This piece closes the front of a three-line pump head and joins its pipes. Count forwards from its rear face; lines are at 0 and ±43 mm sideways.

- Cylinders: 37.95 mm noses with O-rings enter 6 mm and need centring.
- Valve seats: 31 mm across from 6 to 28 mm, then 19.95 mm up to 36 mm, with a 23.8 mm sealing ring at the shoulder. Feed water must surround the 31 mm part. A 15 mm hexagon stop on each ends at 40 mm and must not unscrew.
- Pipes: 1/2 NPT feed on both sides, at 17 mm. 3/8 NPT outlets on both sides and on top, at 52 mm.
- Eight M10 x 140 screws at ±22.5 and ±63.5, 21.5 mm up and down, pull 22 kN each into a block whose face is 63 mm behind yours.

Outlet water is at 689 bar, feed at 3.5 bar, both fresh. The shop has no taper taps. Build 2,000 a year.

Where the outlet passages cross, I estimate a peak of 375 MPa. That rules out 316, which yields at 205, so the block is 420 stainless, hardened to 32 HRC. It is milled from sawn bar, 153 x 71 x 71 mm.

Each line has one stepped bore from the rear: 38 mm for the cylinder's nose, 36 mm for feed water, 24 mm for the ring and 20 mm for the seat. It then closes to 9.5 mm, 0.3 mm ahead of the hexagon stop, which keeps it from unscrewing. Locating bores and clamping floors are ground after hardening, the floors level within 0.005 mm.

A 12 mm feed gallery and a 10 mm outlet gallery are drilled from both sides. The screw heads sit in 9 mm counterbores.

The pipe threads have standard tap-drill sizes but are drawn parallel, at the size halfway down. Cut like that, they are about 0.4 mm too wide at the deep end, no taper tap can put them right, and fittings won't seal. Drill only the tap sizes, 18.25 mm for 1/2 NPT and 14.7 mm for 3/8 NPT, and cut the threads with taper taps before hardening. The shop has none, so 1/2-14 and 3/8-18 NPT taps must be bought first.

The model, in FreeCAD:

```python
"""Manifold. Z runs forwards from the rear face, X sideways and Y up.

Names ending in _X, _REAR or _FRONT count from the pump's crank axis, 332 mm behind the rear face.
"""

import math
import FreeCAD as App
import Part
from FreeCAD import Vector

PITCH = 43
ROWS = (-PITCH, 0, PITCH)
LEAD_IN = 0.7
LEAD_ANGLE = 30
NPT_3_8, NPT_1_2 = (16.75, 1.411, 14.7), (20.75, 1.814, 18.25)  # drawn parallel, at the size halfway down
HEAD_HEIGHT, HEAD_EDGE = 71, 0.7
MANIFOLD_REAR, MANIFOLD_FRONT, MANIFOLD_WIDTH = 332, 403, 153
TIE_SCREWS = [(y, z) for y in (-63.5, -22.5, 22.5, 63.5) for z in (-21.5, 21.5)]
TIE_HOLE = 10.5
TIE_SINK = (18, 9)
INLET_X, OUTLET_X = 349, 384
INLET_PORT, OUTLET_PORT = (NPT_1_2, 13.5, 23), (NPT_3_8, 11, 18)  # thread, its length, and the depth drilled for the taper tap
PORT_CHAMFER = 0.5
INLET_GALLERY, OUTLET_GALLERY, TOP_PASSAGE = 12, 10, 8
HEAD_NOTCH = (66, 12, 8, 3)  # pry notches under both blocks: from the middle, width, reach, depth
CYLINDER_REAR, CYLINDER_LENGTH, CYLINDER_BORE, NOSE_D, NOSE_LENGTH = 263, 75, 20, 38, 6.5
RING_OUTSIDE, RING_WIDTH = 24, 2  # the recesses
SEAT_BODY = 22
SEAT_LENGTH = 30
CHAMBER_D = 36
STOP_HEAD = 4
STOP_GAP, STOP_PASSAGE = 0.3, 9.5  # the manifold closes in on the stop, so that it cannot unscrew
MANIFOLD_LENGTH = MANIFOLD_FRONT - MANIFOLD_REAR
SEAT_X = CYLINDER_REAR + CYLINDER_LENGTH
SEAT_FLOOR = SEAT_X + SEAT_BODY - MANIFOLD_REAR
MANIFOLD_BORES = [(NOSE_D, NOSE_LENGTH), (CHAMBER_D, SEAT_FLOOR), (RING_OUTSIDE, SEAT_FLOOR + RING_WIDTH),
                  (CYLINDER_BORE, SEAT_X + SEAT_LENGTH + STOP_HEAD + STOP_GAP - MANIFOLD_REAR), (STOP_PASSAGE, OUTLET_X - MANIFOLD_REAR)]


def slope(degrees):
    return math.tan(math.radians(degrees))


def bored(body, points, inwards, steps):
    """A stepped bore at each entry point, from (diameter, depth) pairs."""
    for d, depth in steps:
        for point in points:
            body = body.cut(Part.makeCylinder(d / 2, depth, point, inwards))
    return body


def lead_in(body, points, inwards, d, size=LEAD_IN):
    """A chamfer that lets a seal into the bore at each entry point."""
    for point in points:
        body = body.cut(Part.makeCone(d / 2 + size, d / 2 - size, 2 * size / slope(LEAD_ANGLE), point, inwards))
    return body


def pry_notches():
    """In the lower edge of a block's rear face."""
    side, width, reach, depth = HEAD_NOTCH
    r = width / 2
    bottom = -HEAD_HEIGHT / 2 - reach
    top = -HEAD_HEIGHT / 2 + reach
    notches = []
    for x in (-side, side):
        right, left = Vector(x + r, top - r, 0), Vector(x - r, top - r, 0)
        sides = Part.makePolygon([left, Vector(x - r, bottom, 0), Vector(x + r, bottom, 0), right])
        end = Part.Arc(right, Vector(x, top, 0), left).toShape()
        notches.append(Part.Face(Part.Wire(sides.Edges + [end])).extrude(Vector(0, 0, depth)))
    return notches


def port(body, point, inwards, thread, length, depth):
    """A chamfered pipe thread at the entry point."""
    body = bored(body, [point], inwards, [(thread[0], length), (thread[2], depth)])
    r = thread[0] / 2
    return body.cut(Part.makeCone(r + PORT_CHAMFER, r - 1, PORT_CHAMFER + 1, point, inwards))


manifold = Part.makeBox(MANIFOLD_WIDTH, HEAD_HEIGHT, MANIFOLD_LENGTH, Vector(-MANIFOLD_WIDTH / 2, -HEAD_HEIGHT / 2, 0))
manifold = manifold.makeChamfer(HEAD_EDGE, manifold.Edges)
for notch in pry_notches():
    manifold = manifold.cut(notch)

rear = [Vector(y, 0, 0) for y in ROWS]
manifold = bored(manifold, rear, Vector(0, 0, 1), MANIFOLD_BORES)
manifold = lead_in(manifold, rear, Vector(0, 0, 1), NOSE_D)

front = [Vector(y, z, MANIFOLD_LENGTH) for y, z in TIE_SCREWS]
manifold = bored(manifold, front, Vector(0, 0, -1), [TIE_SINK, (TIE_HOLE, MANIFOLD_LENGTH)])

for x, sizes, gallery in ((INLET_X, INLET_PORT, INLET_GALLERY), (OUTLET_X, OUTLET_PORT, OUTLET_GALLERY)):
    for s in (-1, 1):
        side = Vector(s * MANIFOLD_WIDTH / 2, 0, x - MANIFOLD_REAR)
        manifold = port(manifold, side, Vector(-s, 0, 0), *sizes)
    # the gallery runs from port to port
    manifold = bored(manifold, [side], Vector(-1, 0, 0), [(gallery, MANIFOLD_WIDTH)])

top = Vector(0, HEAD_HEIGHT / 2, OUTLET_X - MANIFOLD_REAR)
manifold = port(manifold, top, Vector(0, -1, 0), *OUTLET_PORT)
manifold = bored(manifold, [top], Vector(0, -1, 0), [(TOP_PASSAGE, HEAD_HEIGHT / 2)])

result = manifold
Part.show(result)
```
